Packs of this sheet form the eight poles of a servo motor's rotor, 110 mm across, turning at up to 2,000 rpm in a 111.4 mm bore. From the axis: a 9.03 mm rod carries each pack at radius 42. On either side, on lines 22.5° from the pole's middle, stands a ferrite magnet 17 mm thick that reaches from 24 to 51 mm and is set in resin. Each magnet pulls outwards with 250 N, half on each neighbouring pole. The steel shaft below is 38 mm thick, widens to 42 mm over the last 5 mm at each end of the pack, and should draw little flux. The field in the gap should be close to a sine wave. A pack is 69 mm long and must hold together until it is on its rod. With 137 sheets a pole, that is 4.4 million a year. A 138th sheet, pierced to take the last pegs, ends each pack.

Flux enters the pole from both magnets and leaves through its face, so the sheet is a wedge of 0.5 mm electrical steel, made in a progressive die.

The face bulges: the gap is 0.7 mm in the middle and about 2 mm at the edges, which rounds the field towards a sine. Small hooks reach 1.5 mm over the magnets' edges. The outer ones are 2.2 mm thick and carry 125 N over the pack's 69 mm, a trifle for steel. Hooks of neighbouring poles stay 14 mm apart, so little flux leaks across. The pocket leaves 0.15 mm a side for resin.

Two half-sheared pegs, 2.5 mm across and 0.3 mm high, press into the next sheet, so a pack leaves the die in one piece. The rod hole is 9.1 mm, which lets the finished pack slide on. The foot stops 23.2 mm from the axis, 4.2 mm clear of the shaft along most of the pack and 2.2 mm at its very ends, where the shaft widens.

The part in build123d (millimetres):

```python
"""Pole lamination."""

from build123d import *

SHEET = 0.5
POLES = 8
ROTOR_D = 110
MAGNET_T = 17
MAGNET_IN = 24
MAGNET_OUT = 51
MAGNET_PLAY = 0.15  # a side: the pocket takes blocks ground to 0.1, and their resin
PEG_D, PEG_H = 2.5, 0.3  # half-sheared pegs lock a pole's laminations into one pack
PEG_RADII = (32, 50)
HOOK = 1.5
HOOK_OUT = 2.2
ROD_HOLE = 9.1
ROD_PCD = 84
ON_FLOOR = (Align.CENTER, Align.CENTER, Align.MIN)


def pole_corners():
    """One flank of a pole, from the inner hook to the outer; the pole lies along x."""
    flank, hook = MAGNET_T / 2 + MAGNET_PLAY, MAGNET_T / 2 - HOOK
    low, high = MAGNET_IN - 2 * MAGNET_PLAY, MAGNET_OUT  # the magnet lies against the outer hooks
    along_magnet = [(low - HOOK, hook), (low, hook), (low, flank), (high, flank), (high, hook), (high + HOOK_OUT, hook)]
    return [tuple(Vector(u, v).rotate(Axis.Z, -180 / POLES))[:2] for u, v in along_magnet]


def pole_shape():
    lower = pole_corners()
    upper = [(x, -y) for x, y in lower]
    with BuildSketch(mode=Mode.PRIVATE) as pole:
        with BuildLine():
            Polyline(*upper[::-1], *lower)
            ThreePointArc(lower[-1], (ROTOR_D / 2, 0), upper[-1])  # the face bulges, for a sinusoidal field
        make_face()
        with Locations((ROD_PCD / 2, 0)):
            Circle(ROD_HOLE / 2, mode=Mode.SUBTRACT)
    return pole.sketch


with BuildPart() as lamination:
    extrude(pole_shape(), amount=SHEET, dir=(0, 0, 1))
    with Locations(*[(r, 0, SHEET) for r in PEG_RADII]):
        Cylinder(PEG_D / 2, PEG_H, align=ON_FLOOR)
    with Locations(*[(r, 0, 0) for r in PEG_RADII]):
        Cylinder(PEG_D / 2, PEG_H, align=ON_FLOOR, mode=Mode.SUBTRACT)

result = lamination.part
```
